Children lift the lid of a toy saucepan by a small knob in its middle.

- The lid is 0.8 mm stainless sheet with a 3.4 mm hole. Round the hole it is flat for a radius of 7.9 mm, and beyond that it falls away.
- An M3 × 6 screw comes up through the hole from inside the lid.
- Two small fingers must get a hold under the top.
- The knob must not come off under a 90 N pull, since it is small enough to swallow.
- It is handled, dropped and washed, and should look like the polished steel pan.
- Quantity: 20,000 a year.

This is a small round part with a thread, so it is turned from bar and tapped. Stainless 303 matches the pan and cuts more freely than 304.

The head is 16 mm across and the neck 9 mm, which gives fingers 3.5 mm to hook under. The whole knob is 17 mm high, with a 2.5 mm radius round the top. The foot widens again to 13 mm, so that it stands steady and still sits within the lid's flat.

The M3 thread is 7 mm deep. The screw reaches 5.2 mm into it after passing the sheet, so it clamps before it touches the bottom. A 90 N pull puts 90 / 5 = 18 MPa on the screw's core. Thread lock keeps it from working loose.

The part in CadQuery (millimetres):

```python
"""Lid knob."""

import cadquery as cq

LID_KNOB_D, LID_KNOB_H, LID_KNOB_THREAD = 16, 17, 7

# from the free end to the foot
CONTOUR = [
    (0, LID_KNOB_H),
    (LID_KNOB_D / 2, LID_KNOB_H),
    (LID_KNOB_D / 2, 13),
    (4.5, 8),
    (4.5, 4),
    (6.5, 1),
    (6.5, 0),
    (0, 0),
]

knob = cq.Workplane("XZ").polyline(CONTOUR).close().revolve(360, (0, 0, 0), (0, 1, 0))

# height and radius of each rounded corner
for z, radius in [(LID_KNOB_H, 2.5), (13, 1), (8, 3), (4, 2)]:
    knob = knob.edges("%CIRCLE").filter(lambda e: abs(e.Center().z - z) < 0.001).fillet(radius)

knob = knob.faces("<Z").workplane(origin=(0, 0, 0)).hole(3, LID_KNOB_THREAD)  # M3

result = knob
```
